This part carries one hard drive of up to 650 g in a storage unit's bay and holds the tray's front. Measure x from the drive's centreline, y back from the part's front and z up from the bay floor, in mm. A 3.5-inch drive (SFF-8301, 101.6 wide) has its connector end at y = 153.5 and its underside at z = 0.75, on a 0.15 insulating film; a 2.5-inch drive (SFF-8201) shares its right side and connector end. The bay's left wall is at x = -52.2, and on the right a light channel starts at x = 51.9. Rails lie over both sides at z = 20 from y = 19.5. The front takes 2.2 screws at x = -47.8 (z = 4.1, 22.9) and x = 46 (z = 8.4, 18.6), and can pull 170 N on the left pair. Standoffs with 3.2 barrels sit in the right side at y = 76 and 139, z = 7.1. A 1.5 peg on the front enters the part at x = -46, z = 13.5, and two light pipes in the channel have 1.5 pegs that enter the right side at y = 4, z = 10.3 and 16.7. Air must reach the drive's underside. 100,000 a year.

Only 1.4 separates the drive from the left bay wall, and 0.6 is left under the film, so the part is a channel of 0.6 DC01 steel from a progressive die, plated with black zinc.

The walls stand 102.6 apart inside. Dimples 0.4 high at the four side holes narrow this to 101.8, which leaves the drive 0.2 of play, and they sink the screw heads outside. Floor holes for both drives are countersunk so that heads lie flush.

The walls are 17.5 high, with two humps on each that rise to 19.8 and run 0.2 under the rails. Toward the back they drop to 15.5 to lead into the bay.

At the front each wall turns inward as an ear that reaches up to z = 25 and takes the screws. Ears and floor are separate flanges with a relief between them, so neither bend tears the other. Fifty-five vents of 8 diameter open the floor to air.

The model, in CadQuery:

```python
"""Pan."""

import cadquery as cq

DRIVE_END, DRIVE_W, SMALL_W = 153.5, 101.6, 69.85
SIDE_YS = (DRIVE_END - 28.5, DRIVE_END - 130.1)
LARGE_HOLES = [(side * 95.25 / 2, DRIVE_END - y) for side in (-1, 1) for y in (41.28, 117.48)]
SMALL_HOLES = [((DRIVE_W - SMALL_W + side * 61.72) / 2, DRIVE_END - y) for side in (-1, 1) for y in (14, 90.6)]
LARGE_SINK = (3.8, 5.3)
SMALL_SINK = (3.7, 5.2)
CONE = 120
PAN_T, PAN_R, PAN_IN, PAN_L, FILM_T = 0.6, 0.4, 51.3, 145, 0.15
PAN_OUT, PAN_BEND, RELIEF = PAN_IN + PAN_T, PAN_R + PAN_T, 0.6
SIDE_Z = PAN_T + FILM_T + 6.35
WALL_H, EAR_H, EAR_X, TAIL = 17.5, 25, 42.5, (128, 15.5)
SLOPE = (4, 17)  # where the walls fall from the ears
HUMP_YS, HUMP_L, HUMP_H, HUMP_SLOT = (39, 110), 35, 2.3, (20, 1.6)
VENT_D, VENT_PITCH, VENT_Y, VENT_ROWS = 8, (15.3, 13), 137, 10
VENTS = [((i - 2.5 + row % 2 / 2) * VENT_PITCH[0], VENT_Y - row * VENT_PITCH[1]) for row in range(VENT_ROWS) for i in range(6 - row % 2)]
PORT_YS, PORT_Z, PORT, PORT_PITCH = (69.5, 134), 8.5, (3, 4), 4.4  # pairs of windows in the left wall
PAD_HOLE, PAD_D, PAD_H = 4.2, 5.5, 0.4  # the side holes are dimpled: the dimple sinks the head and bears on the drive
STANDOFF_YS, STANDOFF = (76, 139), (2, 3.2, 2)  # thread, barrel and length of the standoffs in the right wall
LAMP_Z = 3.2
PEG_Y = 4
PEG_D = 1.5
HALF = 13.5
PLAY = 0.2
SCREWS = [(-47.8, -9.4), (-47.8, 9.4), (46, -5.1), (46, 5.1)]
PEGS = [(-46, 0), (41, 7)]  # on the back of the tray's front, heights from HALF as for the screws: the first lines up the pan, the second passes beside the ear
CLEAR_D = 2.4


def strip(workplane, start, end):
    """The section of bent stock: from x = start outwards, round the bend and up the right side to end."""
    return (
        workplane.moveTo(start, 0)
        .lineTo(PAN_OUT - PAN_BEND, 0)
        .tangentArcPoint((PAN_OUT, PAN_BEND), relative=False)
        .lineTo(PAN_OUT, end)
        .lineTo(PAN_IN, end)
        .lineTo(PAN_IN, PAN_BEND)
        .tangentArcPoint((PAN_IN - PAN_R, PAN_T), relative=False)
        .lineTo(start, PAN_T)
        .close()
    )


def emboss(x, y, flat, height):
    """One face of a round emboss in the right wall: a cone of 45 degrees that rises inwards."""
    return cq.Workplane(
        obj=cq.Solid.makeCone(flat / 2 + height, flat / 2, height, cq.Vector(x, y, SIDE_Z), cq.Vector(-1, 0, 0))
    )


def side_wall():
    """A side wall: it falls from the ear, has two slotted guide humps, and tapers to lead into the bay."""
    low = PAN_BEND + RELIEF
    plane = cq.Workplane("YZ", origin=(PAN_IN, 0, 0))
    wall = (
        plane.polyline([
            (low, PAN_BEND), (PAN_L, PAN_BEND), (PAN_L, TAIL[1]), (TAIL[0], WALL_H), (SLOPE[1], WALL_H),
            (SLOPE[0], EAR_H), (PAN_BEND, EAR_H), (PAN_BEND, low), (low, low),
        ])
        .close()
        .extrude(PAN_T)
    )
    for y, z, radius in ((PAN_L, TAIL[1], 1), (SLOPE[1], WALL_H, 5), (SLOPE[0], EAR_H, 3), (low, low, 0.4)):
        corner = cq.selectors.NearestToPointSelector((PAN_IN + PAN_T / 2, y, z))
        wall = wall.edges("|X").edges(corner).fillet(radius)
    for y in HUMP_YS:
        hump = (
            cq.Workplane("YZ", origin=(PAN_IN, 0, 0))
            .moveTo(y - HUMP_L / 2, WALL_H)
            .threePointArc((y, WALL_H + HUMP_H), (y + HUMP_L / 2, WALL_H))
            .close()
            .extrude(PAN_T)
        )
        wall = wall.union(hump)
    slots = (
        cq.Workplane("YZ", origin=(PAN_IN, 0, 0))
        .pushPoints([(y, WALL_H - 0.4) for y in HUMP_YS])
        .slot2D(*HUMP_SLOT)
        .extrude(PAN_T)
    )
    return wall.cut(slots)


low = PAN_BEND + RELIEF

# the right half
channel = strip(cq.Workplane("XZ", origin=(0, low, 0)), 0, PAN_BEND + 0.5).extrude(low - PAN_L)
ear = (
    strip(cq.Workplane("XY", origin=(0, 0, low)), EAR_X, low)
    .extrude(EAR_H - low)
    .edges("|Y and <X")
    .fillet(1)
)
half = channel.union(side_wall()).union(ear)
for y in SIDE_YS:
    half = half.union(emboss(PAN_IN, y, PAD_D, PAD_H)).cut(emboss(PAN_OUT, y, PAD_D, PAD_H))
half = half.cut(
    cq.Workplane("YZ").pushPoints([(y, SIDE_Z) for y in SIDE_YS]).circle(PAD_HOLE / 2).extrude(PAN_OUT)
)

lip = PAN_OUT - low - 1
pan = half.mirror("YZ", union=True).union(
    cq.Workplane("XY")
    .box(2 * lip, low, PAN_T, centered=(True, False, False))
    .edges("|Z and <Y")
    .fillet(0.5)
)  # its edge bears on the back of the tray's front

# holes in the floor
pan = pan.cut(cq.Workplane("XY").pushPoints(VENTS).circle(VENT_D / 2).extrude(PAN_T))
for holes, (hole, sink) in ((LARGE_HOLES, LARGE_SINK), (SMALL_HOLES, SMALL_SINK)):
    pan = (
        pan.copyWorkplane(cq.Workplane("YX"))
        .pushPoints([(y, x) for x, y in holes])
        .cskHole(hole, sink, CONE, depth=PAN_T)
    )

# for the screws and the peg of the tray's front
for places, diameter in ((SCREWS, CLEAR_D), (PEGS, PEG_D + PLAY)):
    pan = pan.cut(
        cq.Workplane("XZ", origin=(0, 0, HALF)).pushPoints(places).circle(diameter / 2).extrude(-PAN_T)
    )

# windows in the left wall
pan = pan.cut(
    cq.Workplane("YZ", origin=(-PAN_OUT, 0, 0))
    .pushPoints([(y + side * PORT_PITCH / 2, PORT_Z) for y in PORT_YS for side in (-1, 1)])
    .rect(*PORT)
    .extrude(PAN_T)
    .edges("|X")
    .fillet(0.4)
)

# holes for the standoffs and the light pipes' pegs in the right wall
for places, diameter in (
    ([(y, SIDE_Z) for y in STANDOFF_YS], STANDOFF[1]),
    ([(PEG_Y, HALF - LAMP_Z), (PEG_Y, HALF + LAMP_Z)], PEG_D + PLAY),
):
    pan = pan.cut(
        cq.Workplane("YZ", origin=(PAN_IN, 0, 0)).pushPoints(places).circle(diameter / 2).extrude(PAN_T)
    )

result = pan
```
